A marine gearbox bearing needs an outer ring that is pressed into a 72 mm housing, back face against a shoulder with a fillet up to R1.5, and that lifts freely off its rollers when the bearing is taken apart. The ring is 14 mm wide; with its back face as datum, the outer sides of 16 rollers lie on a cone at 28.8° to the axis, whose apex is 47.1 mm outside that face, and they bear from 2.1 to 11.7 mm into the ring's width. Each roller can press with up to 18.2 kN square to the raceway, the oil reaches 100 °C, rollers are guided by the inner ring, and 100,000 rings a year must be made cheaply.

The rollers are guided elsewhere and the ring must lift off, so its inside is one plain cone without ribs. It opens from 51.8 mm at the back face to 67.2 mm at the front, and extends past the roller contact at both ends.

100Cr6 hardened to 60 HRC carries the contact load and hardens through in oil at this section. A forged ring saves metal over solid bar. It is turned from both sides, hardened, then ground on its faces, outside and raceway.

The outer back corner is R2.2: it clears the R1.5 housing fillet and allows for the length that face grinding takes off an unground corner. The front face keeps a flat about 1.6 mm wide between its R0.5 outer corner and a 0.3 mm chamfer at the raceway, so the thin end has no knife edge in the quench.

The part in FreeCAD (millimetres):

```python
"""Cup."""

from math import cos, radians, sin, tan

import FreeCAD as App
import Part
from FreeCAD import Vector

OUTSIDE = 72  # 0/-0.016, fits a J7 to N7 housing
CUP_WIDTH = 14
CUP_SMALL_D = 51.8  # where the raceway meets the back face
CUP_ANGLE = 28.8
BACK_R = 2.2  # ISO 582 asks 1.5 to 2.3 on the ground rings, to clear fillets of R1.5 on shaft and housing
CORNER_R = 0.5
CHAMFER = 0.3
CUP_LARGE_D = CUP_SMALL_D + 2 * CUP_WIDTH * tan(radians(CUP_ANGLE))


def corner(shape, point):
    return [
        edge
        for edge in shape.Edges
        if isinstance(edge.Curve, Part.Circle)
        and abs(edge.Curve.Radius - point.x) < 1e-4
        and abs(edge.Curve.Center.z - point.z) < 1e-4
    ]


back, front = Vector(OUTSIDE / 2, 0, 0), Vector(OUTSIDE / 2, 0, CUP_WIDTH)
small, large = Vector(CUP_SMALL_D / 2, 0, 0), Vector(CUP_LARGE_D / 2, 0, CUP_WIDTH)
raceway = Vector(sin(radians(CUP_ANGLE)), 0, cos(radians(CUP_ANGLE)))
section = Part.makePolygon(
    [
        small,
        back,
        front,
        large + Vector(CHAMFER, 0, 0),
        large - raceway * CHAMFER,
        small,
    ]
)
cup = Part.Face(section).revolve(Vector(0, 0, 0), Vector(0, 0, 1), 360)
cup = cup.makeFillet(BACK_R, corner(cup, back))
cup = cup.makeFillet(CORNER_R, corner(cup, front) + corner(cup, small))

result = cup
Part.show(result)
```
